The control box of a fire monitor is open at the front and is screwed against a flat, painted bracket. The joint between them has to keep spray out.

1. The box's mouth measures 178 × 139 mm outside. A flat frame closes its rim and leaves a window of 146 × 119 mm for the electronics.
2. Four M4 screws pass through at 80 mm to each side of the middle and 52 mm above and below it.
3. Round each screw stands a spacer, 8 mm outside and 2 mm long, which sets the gap between frame and bracket.
4. The frame is welded in and the sheet folded, so neither face is perfectly flat.
5. Protection is IP64, outdoors, and the box is opened now and then for service.
6. One for each machine, 300 a year.

Welded sheet is never quite flat, so the seal must follow it under the light pull of four M4 screws. Soft closed-cell foam does that where solid rubber would bow the frame between the screws.

The sheet is 3 mm thick and is squeezed to the spacers' 2 mm. That third of its height takes up the waviness, and the spacers keep anyone from crushing it further.

I cut it in one piece on a steel-rule die, since a frame made of strips would have four joints to leak. It covers the whole rim: 16 mm wide at the sides and 10 mm above and below.

The four 8 mm holes fit round the spacers and lie in the wide sides. They leave 5 mm of foam toward the outside and 3 mm toward the window, so water in the joint reaches neither the screws nor the window there. The foam can't stop what creeps in under a screw's head and along its thread, which ends inside the box. Threadlocker on the thread seals that way, and must be renewed each time the box is opened.

CAD program (CadQuery, mm):

```python
"""Box gasket."""

import cadquery as cq

FOAM_T = 3
BOX_Y = 35
BOX_W = 178
BOX_TOP = 306
BOX_H = 139
FRAME_SIDE = 16
FRAME_RAIL = 10
BOX_SCREWS = [(BOX_Y + y * (BOX_W / 2 - 9), BOX_TOP - BOX_H / 2 + z * 52) for y in (-1, 1) for z in (-1, 1)]
BOX_SEAL, BOX_SEAL_WINDOW, BOX_HOLES = (BOX_W, BOX_H, 1), (BOX_W - 2 * FRAME_SIDE, BOX_H - 2 * FRAME_RAIL, 3), [(y - BOX_Y, z - BOX_TOP + BOX_H / 2) for y, z in BOX_SCREWS]
SPACER_D = 8  # spacers in the gasket's holes set its squeeze


def rounded_plate(width, height, radius):
    return cq.Workplane("XY").rect(width, height).extrude(FOAM_T).edges("|Z").fillet(radius)


gasket = (
    rounded_plate(*BOX_SEAL)
    .cut(rounded_plate(*BOX_SEAL_WINDOW))
    .faces(">Z")
    .workplane(origin=(0, 0, FOAM_T))
    .pushPoints(BOX_HOLES)
    .hole(SPACER_D)
)

result = gasket
```
